- Roof of a small infrared turret. It shuts out light from above and keeps dust and water off the lens's reflecting cone.
- Datum: top rim of the lens, z = 0, on the turret's axis, mm.
- The clear polycarbonate lens is 19.2 across at the rim. Inside the rim is a recess 16 across and 0.8 deep. The open cone in its middle is 5.2 across and must keep air above it.
- Room: 21 across, up to z 4.
- Load: it is the highest point of a floor robot, so it scrapes under furniture, with up to 30 N sideways.
- Indoors, dust, damp cloths.
- Two per product, 1,200,000 a year.

This piece takes the scrapes and keeps the cone dry. I make it of opaque black polycarbonate, which is tough and can be welded to the lens all round, so that no dust gets in.

It is 20 mm across and 3 mm high, with a 1.8 mm roof. The underside is hollow to 1.2 mm above the rim and leaves air over the cone, which reflects only against air. A ring 0.7 mm deep and 15.9 mm outside fits the lens's recess with 0.05 mm all round. It centres the cap, but with that gap it takes no sideways push while the weld holds, so the weld bears all 30 N. Even a weld only 0.5 mm wide, 17.6 mm across at the middle of the rim, has 28 mm² and sees about 1.1 MPa, where polycarbonate yields in shear at about 35 MPa. The ring would catch the cap only if the weld gave way. It stops 0.1 mm short of the recess's floor, so the cap seats on the rim.

The cap overhangs the lens by 0.4 mm, and a 0.6 mm radius on its top edge slides along a furniture rail instead of catching. The shape draws straight from a two-plate mould.

The model, in CadQuery:

```python
"""Turret cap."""

import cadquery as cq

TURRET_R = 10
CAP_H = 3

cap = (
    cq.Workplane("XZ")
    .polyline([
        (0, CAP_H),
        (TURRET_R - 0.05, CAP_H),
        (TURRET_R, 0),
        (TURRET_R - 2.05, 0),
        (TURRET_R - 2.05, -0.7),
        (TURRET_R - 3.2, -0.7),
        (TURRET_R - 3.3, CAP_H - 1.8),
        (0, CAP_H - 1.8),
    ])
    .close()
    .revolve(360, (0, 0, 0), (0, 1, 0))
    .faces(">Z")
    .edges("%CIRCLE")
    .fillet(0.6)
)

result = cap
```
